On top of a robot's outer arm, students plug in their grippers. This panel holds the connections and the cable inlet under an opening in the plastic roof. Origin: the elbow axis, x toward the tool.

- Roof: its underside is 1 mm above the panel. The opening runs from x = −24 to 112 and y = ±32. The cover's inner walls lie at y = ±58, and run round the elbow axis at the same radius.
- Supports: four M4 nuts at x = 62 and 86, y = ±37.
- Cable inlet: M32 thread at x = 26, y = 0, with a 38 mm locknut.
- Also to hold: one 9-pole D-sub (cut-out 19.8 x 11.4 mm, M3 jack screws 25 apart), two M10 air unions with 13 mm hexagons, one M10 button.
- An earth screw below, at x = 42, y = 45, must be reachable by screwdriver once the panel is on.

It takes plugging by hand and the conduit's pull. 600 a year, indoors.

A flat plate of 5052-H32, cut by laser, closes the opening from below. It runs from x = −36 to 120 and is 108 mm wide, so it reaches at least 8 mm under the roof all round. Its rear corners have a 30 mm radius, to stay inside the cover's round end.

The supports lie outside the opening, where the roof is only 1 mm away. Cap heads would hit it, so the four M4 screws are countersunk. At 4 mm of thickness the sinks leave 1.8 mm of straight hole, and the jack screws get 4 mm of M3 thread.

The inlet sits in a 32.4 mm hole. Ahead of it, at x = 72, the button lies between the two air unions, which are 20 mm to either side. The D-sub follows at x = 96, set crosswise, so it ends well before the opening does. A 9 mm hole above the earth screw lets a driver through; the roof hides it later.

The model, in CadQuery:

```python
"""User panel."""

import cadquery as cq

CLEAR = {2: 2.4, 3: 3.4, 4: 4.5, 5: 5.5, 6: 6.6, 8: 9, 10: 11}
SUNK_HEAD = {3: (6.72, 2), 4: (8.96, 2.5)}  # ISO 10642 head and key
FITTING_THREAD = 32
FITTING_X = 26
PANEL_FROM = -36
PANEL_TO = 120
PANEL_WIDTH = 108
PANEL_THICK = 4
LEG_X = 74
LEG_SCREW_INSET = 17
LEG_SCREW_PITCH = 24
DRIVER_HOLE = 9
DSUB = {9: (19.8, 25), 15: (28.2, 33.3)}  # D-sub cut-out length and screw pitch
DSUB_HEIGHT = 11.4
ARM_USER_AT, ARM_AIR_AT, BUTTON_AT = (96, 0), ((72, -20), (72, 20)), (72, 0)
UNION_THREAD = 10
CHASSIS_EARTH_TAP = (42, 45)  # the earth screw below the panel
PANEL_JACK_TAP = 3  # major diameter of the thread


panel = (
    cq.Workplane("XY", origin=((PANEL_FROM + PANEL_TO) / 2, 0, 0))
    .box(PANEL_TO - PANEL_FROM, PANEL_WIDTH, PANEL_THICK, centered=(True, True, False))
    .edges("|Z and <X")
    .fillet(30)
    .edges("|Z and >X")
    .fillet(5)
)

panel = (
    panel.faces(">Z")
    .workplane(origin=(0, 0, 0))
    .pushPoints([(FITTING_X, 0)])
    .hole(FITTING_THREAD + 0.4)
    .faces(">Z")
    .workplane(origin=(0, 0, 0))
    .pushPoints([*ARM_AIR_AT, BUTTON_AT])
    .hole(UNION_THREAD + 0.3)
    .faces(">Z")
    .workplane(origin=(0, 0, 0))
    .pushPoints([CHASSIS_EARTH_TAP])
    .hole(DRIVER_HOLE)
)

# D-sub cut-out and its jack screws
dsub_cutout = cq.Sketch().rect(DSUB_HEIGHT, DSUB[9][0]).vertices().fillet(2)
panel = (
    panel.faces(">Z")
    .workplane(origin=(*ARM_USER_AT, 0))
    .placeSketch(dsub_cutout)
    .cutThruAll()
    .faces(">Z")
    .workplane(origin=(*ARM_USER_AT, 0))
    .pushPoints([(0, -DSUB[9][1] / 2), (0, DSUB[9][1] / 2)])
    .hole(PANEL_JACK_TAP)
)

# countersunk screws into the legs
panel = (
    panel.faces(">Z")
    .workplane(origin=(LEG_X, 0, 0))
    .rarray(LEG_SCREW_PITCH, PANEL_WIDTH - 2 * LEG_SCREW_INSET, 2, 2)
    .cskHole(CLEAR[4], SUNK_HEAD[4][0], 90)
)

result = panel
```
